- Job: closes the top of a small X-shaped quadcopter over its electronics and wires. Thrust goes through the lower shell; this piece takes handling only.
- Datum: aircraft's centre on the seam plane, z up, four equal arms along x and y.
- Seam outline, half width of an arm: 17 mm at 29 from the centre, 12.8 at 44, 9 at 64. Each arm ends at 74 against a motor carrier 15.4 wide and 9 high.
- Lower shell: screw wells end at z 5.5 (39.5 out) and z 2 (71 out) on each arm, for 1.7 mm tapping screws through floors 0.9 thick. Locating ribs stand 1.2 above the seam, 1.15 inside the outline.
- Lamp strips: tops at z −3.3, 60 out; they must not lift.
- Video board: 25 wide, upright, 23 from the centre toward 225°, top at z 10.5. It gives off 0.7 W.
- Blades sweep above z 20 from 32 mm outward.
- Light weight matters. 100,000 a year.

The shell carries no thrust, so weight decides: ABS, injection moulded, with a wall of 0.9 mm at the rim and the crown and up to 1.1 mm in the rounding between them. The crown is 17.5 mm high at the centre and falls toward the arm ends, which keeps it under the blades.

Everything inside hangs from the roof and draws straight down with the core. Eight bosses, 3.4 mm across at their tips, reach the lower shell's wells and give each 6 mm screw about 5 mm of thread. Their pilots are cored to within 1.2 mm of the outer skin, which leaves a ring 1.1 mm thick instead of a solid lump. Four thin posts stop 0.2 mm above the lamp strips, and two ribs stop 0.2 mm above the video board. They keep these parts in place without a screw, and the gap stops them from holding the shell open. The posts are solid, though, and 1.9 mm thick at the root, twice the wall of the crown: they, and more faintly the bosses, can leave sinks on top of the arms, which a fine texture on the outside hides.

The video board's heat leaves through 24 slanted slots, three in each flank of each arm, 1.1 mm wide at the sill. They are cut from above, so the mould needs no slides. Shallow panel lines run along the arms.

The part in CadQuery (millimetres):

```python
"""Upper shell."""

import math
import cadquery as cq

DRAFT = 0.7
STACK = 0.2                                     # play over a piece that two others shut in
MID_PILOT = 1.4
ARM = 100                                       # centre to rotor shaft
NOSE = 225                                      # heading, between the arms along -x and -y
WALL = 0.9
ARM_END = 74
WAIST = [(88, 6), (64, 9), (44, 12.8), (29, 17)]                        # along an arm, half width
RIDGE = [(0, 17.5), (16, 16.6), (36, 13.4), (60, 10.2), (95, 7.4)]      # from the centre, height
BELLY = [(0, 13.7), (16, 13.3), (36, 11.6), (60, 8.6), (95, 5.6)]
SHOULDER = 19                                   # widest rounding between rim and crown
VENT_AT, VENT_PITCH, VENT_Y, VENT_SILL, VENT_W, VENT_SLANT = 46.5, 2.8, 8.4, 4, 1.1, 10
PANEL_LINE = [(73, 3.4), (58, 4.3), (56.5, 2.2)]
SHELL_SCREWS = [(39.5, 5.5), (71, 2)]
BOSS_D = 3.4
LAMP_AT = 60
LENS_SEAT = -5
STRIP_T = 0.8
VIDEO_SIZE = (0.8, 25, 20)
VIDEO_X = 23
VIDEO_Z = -9.5
MODULE = 0.4
WHEEL_TEETH = 65
PINION_TEETH = 10
OFFSET = MODULE * (WHEEL_TEETH + PINION_TEETH) / 2


def post(x, y, root, tip, d, draft=DRAFT):
    """A round boss or cored hole along z, d across at its tip and drafted toward its root."""
    high = abs(tip - root)
    cone = cq.Solid.makeCone(d / 2 + high * math.tan(math.radians(draft)), d / 2, high)
    return cone.moved(cq.Location(cq.Plane((x, y, root), (0.8, 0.6, 0), (0, 0, tip - root))))


def block(x0, x1, y0, y1, root, tip, draft=DRAFT):
    """A rib, pad or pocket along z, sized at its tip and drafted toward its root."""
    more = abs(tip - root) * math.tan(math.radians(draft))
    (x0, x1), (y0, y1) = sorted((x0, x1)), sorted((y0, y1))
    wedge = cq.Solid.makeWedge(x1 - x0, abs(tip - root), y1 - y0, -more, -more, x1 - x0 + more, y1 - y0 + more)
    plane = cq.Plane((x0, y1 if root > tip else y0, tip), (1, 0, 0), (0, -1 if root > tip else 1, 0))
    return wedge.moved(cq.Location(plane))


def turned(shape, angle):
    return shape.rotate(cq.Vector(0, 0, 0), cq.Vector(0, 0, 1), angle)


def on_arms(*shapes):
    return [turned(s, a) for a in range(0, 360, 90) for s in shapes]


def to_nose(*solids):
    return [turned(s, NOSE) for s in solids]


def level(rows, x):
    """Height at x of a smooth curve through rows, which starts level."""
    pts = [(-rows[1][0], rows[1][1]), *rows, (2 * rows[-1][0] - rows[-2][0], 2 * rows[-1][1] - rows[-2][1])]
    k = max(i for i in range(1, len(pts) - 2) if pts[i][0] <= x)
    (x0, z0), (x1, z1), (x2, z2), (x3, z3) = pts[k - 1:k + 3]
    t, a, b = (x - x1) / (x2 - x1), (z2 - z0) / (x2 - x0) * (x2 - x1), (z3 - z1) / (x3 - x1) * (x2 - x1)
    return z1 + a * t + (3 * (z2 - z1) - 2 * a - b) * t ** 2 + (a + b - 2 * (z2 - z1)) * t ** 3


def shoulder(rim, crown, full, rise=0.0):
    """The rounding from a rim, which it leaves with 3 degrees of draft, up or down to a crown."""
    high, across = cq.Vector(0, 0, crown.z - rim.z), cq.Vector(crown.x - rim.x, crown.y - rim.y, 0)
    lean = across.normalized() * (high.Length * math.tan(math.radians(3)))
    return cq.Edge.makeBezier([
        rim,
        rim + (high + lean) * full,
        crown - (across + cq.Vector(0, 0, rise * across.Length)) * full,
        crown,
    ])


def hull(side, inset=0.0):
    """The X-shaped body above (1) or below (-1) the seam; with an inset, the room in it, which runs past the seam. One eighth is lofted from the arm's end to the waist."""
    rim = cq.Edge.makeSpline([cq.Vector(x, y, 0) for x, y in WAIST] + [cq.Vector(y, x, 0) for x, y in WAIST[::-1]])
    end = (ARM_END if side > 0 else ARM - OFFSET) + bool(inset)
    base, sections = cq.Vector(0, 0, -side * inset), []

    def top(p):
        return cq.Vector(p.x, p.y, side * (level(RIDGE if side > 0 else BELLY, math.hypot(p.x, p.y)) - inset))

    for k in range(11):
        t = 0.5 - (0.5 - (WAIST[0][0] - end) / rim.Length()) * (1 - k / 10) * (1 - k / 22)
        tangent = rim.tangentAt(t)
        normal = cq.Vector(-tangent.y, tangent.x, 0)
        start = rim.positionAt(t) + normal * inset
        start = start if k else cq.Vector(end, start.y, 0)
        inward = cq.Vector(normal.x * min(k / 4, 1), normal.y, 0).normalized()
        reach = -start.y / inward.y
        wide = ((0.88 * reach) ** -4 + (SHOULDER - inset) ** -4) ** -0.25
        crown = [top(start + inward * (wide + (reach - wide) * i / 3)) for i in range(4)]
        rise = (top(start + inward * (wide + 0.1)).z - crown[0].z) / 0.1
        if k == 0:
            corner = start + base
        sections.append(cq.Wire.assembleEdges([
            shoulder(start + base, crown[0], 0.58, rise),
            cq.Edge.makeSpline(crown, parameters=[0, 1, 2, 3]),
        ]))
    # The shoulder and the crown come first, before the loft's ends
    eighth = cq.Solid.makeLoft(sections).Faces()[:2]
    foot = min((e for f in eighth for e in f.Edges()), key=lambda e: side * e.Center().z)
    sill = cq.Edge.makeLine(corner, cq.Vector(corner.x, -corner.y, corner.z))
    cap = cq.Wire.assembleEdges([*sections[0].Edges(), *sections[0].mirror("XZ").Edges(), sill])
    arm = [*eighth, *(f.mirror("XZ") for f in eighth), cq.Face.makeFromWires(cap)]
    floor = cq.Face.makeFromWires(cq.Wire.combine(on_arms(foot, sill, foot.mirror("XZ")), 1e-4)[0])
    return cq.Solid.makeSolid(cq.Shell.makeShell([floor, *on_arms(*arm)])).fix()


def vents():
    """Three slanted slots in each flank of each arm."""
    slot = block(-VENT_W / 2, VENT_W / 2, 0, 7, 16, VENT_SILL, 1.5)
    flank = [
        slot.moved(cq.Location((VENT_AT + k * VENT_PITCH, VENT_Y - k * 0.45, 0), (0, 0, 1), VENT_SLANT))
        for k in (-1, 0, 1)
    ]
    return on_arms(*flank, *(s.mirror("XZ") for s in flank))


groove = cq.Workplane("XY").polyline(PANEL_LINE).offset2D(0.25).extrude(15).cut(hull(1, 0.2)).val()
part = (
    cq.Workplane(obj=hull(1))
    .cut(hull(1, WALL))
    .cut(cq.Compound.makeCompound(vents() + on_arms(*groove.Solids(), *groove.mirror("XZ").Solids())))
)

# Screw bosses, and the posts that hold the lamps down
bosses = [post(x, 0, level(RIDGE, x) - 0.6, seat, BOSS_D) for x, seat in SHELL_SCREWS]
lamp_post = post(LAMP_AT, 0, level(RIDGE, LAMP_AT) - 0.6, LENS_SEAT + WALL + STRIP_T + STACK, 1.6)
part = part.union(cq.Compound.makeCompound(on_arms(*bosses, lamp_post)))

# A rib over each side of the video board
ribs = [
    block(VIDEO_X - 1.5, VIDEO_X + 1.5, y - 0.45, y + 0.45, RIDGE[0][1], VIDEO_Z + VIDEO_SIZE[2] + STACK)
    for y in (VIDEO_SIZE[1] / 3, -VIDEO_SIZE[1] / 3)
]
part = part.union(cq.Workplane(obj=cq.Compound.makeCompound(to_nose(*ribs))).intersect(hull(1, WALL / 2)))

pilots = [post(x, 0, seat, level(RIDGE, x) - WALL - 0.3, MID_PILOT - 0.1, 0.5) for x, seat in SHELL_SCREWS]
result = part.cut(cq.Compound.makeCompound(on_arms(*pilots)))
```
